A polished hoop runs over the robot's head from ear to ear, clear of the ball. Three posts hold it: one at each ear, one at the crown.

Radii from the ball's centre, along the post:

- Inner frame: a 3 mm strip, outer face at 201.3 mm, with a 6.6 mm hole. It can be reached from inside before the head is closed.
- Plastic shell: 202 to 205 mm, with a 12.5 mm opening that must be covered from outside.
- Hoop: inner face at 233 mm, curved to that radius, 3 mm thick, with a 6.6 mm hole. It comes off from outside.

Children will grab the hoop; take 60 N sideways on it. The posts are in full view and out in the rain. That makes 36 a year.

Round, visible and needed in dozens: this is a turned part, in 6061-T6, polished.

A 12 mm neck passes the shell's opening and stands on the frame, so the load goes into metal and not into plastic. From 205 mm outward the post is 18 mm thick, and that shoulder covers the opening.

The 60 N on the hoop makes 60 x 31.7 = 1.9 N·m at the frame. The neck, with its hole, sees about 12 MPa.

One M6 thread runs right through. A screw from inside fixes the post to the frame, and a stud from outside holds the hoop, so the hoop comes off without opening the head. The post is 31.5 mm long, room for about 13 mm of thread at each end.

The outer face is flat while the hoop is curved. I end the post at 232.85 mm, so that the face's rim just touches the hoop.

The part in build123d (millimetres):

```python
"""Hoop post. Stands on the head ring, and carries the hoop; tapped M6 right through."""

import math
from build123d import *

LEAD = 0.5  # lead-in chamfer
HEAD_R = 205
HOOP_R = 233
HOOP_POST_D = 18
BAND_R = 201.3
POST_NECK_D = 12
UP = (Align.CENTER, Align.CENTER, Align.MIN)


def rims(part, *circles):
    """The round edges about z with these (diameter, height)."""
    return [e for e in part.edges().filter_by(GeomType.CIRCLE) for d, z in circles
            if abs(2 * e.radius - d) < 0.01 and (e.arc_center - Vector(0, 0, z)).length < 0.01]


HOOP_POST_TOP = math.sqrt(HOOP_R ** 2 - (HOOP_POST_D / 2 - LEAD) ** 2)

with BuildPart() as post:
    with Locations((0, 0, BAND_R)):
        Cylinder(POST_NECK_D / 2, HEAD_R - BAND_R, align=UP)
    with Locations((0, 0, HEAD_R)):
        Cylinder(HOOP_POST_D / 2, HOOP_POST_TOP - HEAD_R, align=UP)
    Cylinder(6 / 2, HOOP_R, align=UP, mode=Mode.SUBTRACT)
    chamfer(rims(post, (HOOP_POST_D, HOOP_POST_TOP), (POST_NECK_D, BAND_R)), LEAD)

result = post.part
```
